This carriage lifts a robot's 3 kg payload: it ties a ball nut to one guide block and, through a slot, to the table outside. With the slider's middle, centre line and mounting face as datum, the block is 45.4 x 27 mm and 17.7 mm high, on a rail 12.7 mm high, with shallow M3 on 20 x 20 mm and an end oil hole 15.2 up; the 10 mm screw runs 23 mm up, and its nut, 19 mm across and 20 long behind an 8 mm flange, takes four M2.5 at ±10.3 and ±7 and grease 12 mm above its axis; the covers leave 27 mm inside and a 16 mm slot between lips 36 to 39 mm up; the table rests 40.1 mm up on M3 at -8.7 and 9.3, ±4, with grease arriving at -4.5, 4.5. The slider meets bumpers at ±39.5, a jam at the table's face, 52 mm up, brings 1070 N of thrust and 31 N·m of pitch, and yearly need is 200.

Seats for nut, guide and table must be square to one another, so the carriage is milled from 6061-T6. It is 71 mm long and 26 mm wide, with a 15 mm neck through the slot.

Nut and block lie one behind the other. The block sticks out 3.3 mm past the carriage's end, which keeps the slider short. The screw's 11 mm passage would cut 0.2 mm into the block's seat, so a clean 6 mm wide relief is milled there. A wider one opens the floor under the nut's seat.

The seat is 19.5 mm, so the nut can settle on the screw before its flange is tightened. Four M3 x 16 enter the block by 2.5 mm.

A 3.8 mm rib against the block's end face carries grease to its oil hole. One tight spot is the 0.8 mm of wall between the nut's seat and the nearer pair of table threads.

CAD program (CadQuery, mm):

```python
"""Z carriage."""

import math
import cadquery as cq

PITCH = {2: 0.4, 2.5: 0.45, 3: 0.5}  # ISO 261 coarse threads
CLEAR = {3: 3.4}  # ISO 273 medium holes
SIDE_WALL = 2
LIP = 3
TONGUE_L = 7
BUMPER_T = 5
TABLE_GAP = 0.5
NECK_GROOVE = 0.6
NOTCH_W = 6.5  # room for the guide blocks' screws
ROLLER_D = 4
NIPPLE_X = -4.5
GALLERY_W, GALLERY_DEEP, GALLERY_R, DUCT_D, DUCT_LEAN, OIL_HOLE_D = 2.5, 1.5, 1.2, 2.2, 10, 1.2  # grease ways in the carriage
RIB_WALL = 0.8  # round the duct in the rib that the guide blocks' end faces seal against
NUT_FLANGE_T, NUT_FLOAT, NUT_RELIEF, SCREW_RELIEF = 8, 0.5, (10, 1.5, 4), (6, 0.8, 1.5)  # reliefs: width, depth, corner
TRIP_MARGIN = 1  # from the end of the stroke to the limit's trip point

length, narrow, top, axis, end_plate = 369, 31, 39, 23, 8
stroke, overrun = 250, 3
seat, rail = 4.7, (319, 12, 8)  # MGN12 rail
block, block_holes, block_screw, oil_drop, rib_x = (45.4, 27, 13), (10, 10), 16, 2.5, NIPPLE_X  # one MGN12H block
screw, nut, nut_l, nut_holes, nut_thread = 10, 19, 28, (10.3, 7), 2.5
slot, lift_x = 16, 17
neck_x, neck_y, neck_thread, grease_y, duct = (-8.7, 9.3), 4, 3, 4.5, 2.2

channel = narrow - 2 * SIDE_WALL
span = length - end_plate
travel = stroke + 2 * (TRIP_MARGIN + overrun)
first = (span - travel) / 2
reach = first - TONGUE_L - BUMPER_T
nut_x, nut_end = NUT_FLANGE_T - reach, nut_l - reach
nut_port = nut / 2 + 2.5
rib_t = duct + 2 * RIB_WALL
rib = (rib_x - rib_t / 2, rib_x + rib_t / 2)
block_x = rib[1] + block[0] / 2
block_top = seat + block[2]
belly = seat + rail[2] + 0.5
shoulder, ridge = top - LIP - 1, top - LIP / 2
notch_z = block_top + block_screw - 2.5  # all that a miniature block's shallow M3 holes take
neck, neck_top = slot - 1, top + TABLE_GAP + NECK_GROOVE
web = lift_x - ROLLER_D / 2 - 1.5

DOWN = (0, 0, -1)
AHEAD = (1, 0, 0)
BACK = (-1, 0, 0)
RIGHT = (0, -1, 0)
SIDES = (-1, 1)


def about(size, middle=0):
    return middle - size / 2, middle + size / 2


def corners(x, y):
    return [(i * x, j * y) for i in SIDES for j in SIDES]


def slab(xs, ys, zs):
    return cq.Workplane("XY", origin=(xs[0], ys[0], zs[0])).box(
        xs[1] - xs[0], ys[1] - ys[0], zs[1] - zs[0], centered=False
    )


def pocket(xs, ys, zs, radius):
    return slab(xs, ys, zs).edges("|Z").fillet(radius)


def rod(at, way, d, length):
    return cq.Workplane(cq.Plane(origin=at, normal=way)).circle(d / 2).extrude(length)


def tap(at, way, size, thread, depth=None):
    core = rod(at, way, size - PITCH[size], depth or thread + 3 * PITCH[size])
    return core.union(rod(at, way, size, thread))


body = (
    slab((nut_x, reach), about(channel - 1), (block_top, shoulder))
    .union(slab((nut_x, rib[1]), about(channel - 1), (belly, block_top)))
    .union(slab((nut_x, reach), about(neck), (shoulder, ridge)))
    .union(slab(about(2 * web), about(neck), (ridge, neck_top)))
)

# block
block_points = [(block_x + x, y) for x, y in corners(*block_holes)]
notches = (
    cq.Workplane("XY", origin=(0, 0, notch_z))
    .pushPoints([(x, 2 * y) for x, y in block_points])
    .slot2D(2 * block_holes[1] + NOTCH_W, NOTCH_W, 90)
    .extrude(top)
)
body = body.cut(notches)
for x, y in block_points:
    body = body.cut(rod((x, y, notch_z), DOWN, CLEAR[3], notch_z - block_top))

# Grooves in the neck's top, closed by the table, that lead from the nipple's hole to the nut's duct and the guide's
r = GALLERY_W / 2
bed, feed_x = neck_top - GALLERY_DEEP, 3 - web
body = body.cut(pocket((feed_x - r, rib_x + r), (-r, r), (bed, neck_top), GALLERY_R))
body = body.cut(pocket(about(GALLERY_W, rib_x), (-r, grease_y + r), (bed, neck_top), GALLERY_R))

# nut's seat with its lead-in, and the screw's passage
seat_r, passage_r, lead_in = (nut + NUT_FLOAT) / 2, (screw + 1) / 2, 0.3
seat_l = nut_end - nut_x + 0.5
nut_bore = (
    cq.Workplane("XY", origin=(nut_x, 0, axis))
    .polyline([
        (0, 0),
        (0, seat_r + lead_in),
        (lead_in, seat_r),
        (seat_l, seat_r),
        (seat_l, passage_r),
        (reach - nut_x, passage_r),
        (reach - nut_x, 0),
    ])
    .close()
    .revolve(360, (0, 0, 0), (1, 0, 0))
)
body = body.cut(nut_bore)

# Openings under the nut's seat and, where the screw runs close over the block, under its passage
nut_w, nut_h, nut_r = NUT_RELIEF
screw_w, screw_h, screw_r = SCREW_RELIEF
body = body.cut(pocket((nut_x - nut_w, nut_end + 3), about(nut_w), (belly, belly + nut_h), nut_r))
body = body.cut(pocket((rib[1], reach + screw_w), about(screw_w), (block_top, block_top + screw_h), screw_r))

# table
for x in neck_x:
    for side in SIDES:
        body = body.cut(tap((x, side * neck_y, neck_top), DOWN, neck_thread, neck_thread + 5))

# nut
for y, z in corners(*nut_holes):
    body = body.cut(tap((nut_x, y, axis + z), AHEAD, nut_thread, 7))

# nut grease
nut_z = axis + nut_port
body = body.cut(rod((feed_x, 0, bed), DOWN, DUCT_D, bed - nut_z))
body = body.cut(rod((nut_x, 0, nut_z), AHEAD, DUCT_D, feed_x - nut_x + 1.2))

# guide grease
oil_z, lean = block_top - oil_drop, math.radians(DUCT_LEAN)
body = body.cut(
    rod((rib_x, grease_y, neck_top), (0, math.sin(lean), -math.cos(lean)), duct, (neck_top - oil_z) / math.cos(lean))
)
body = body.cut(rod((rib[1], 0, oil_z), BACK, OIL_HOLE_D, rib_t / 2))

# plug
side = (channel - 1) / 2
body = body.cut(tap((rib_x, side, oil_z), RIGHT, 2, 2.7, side + 1))

result = body
```
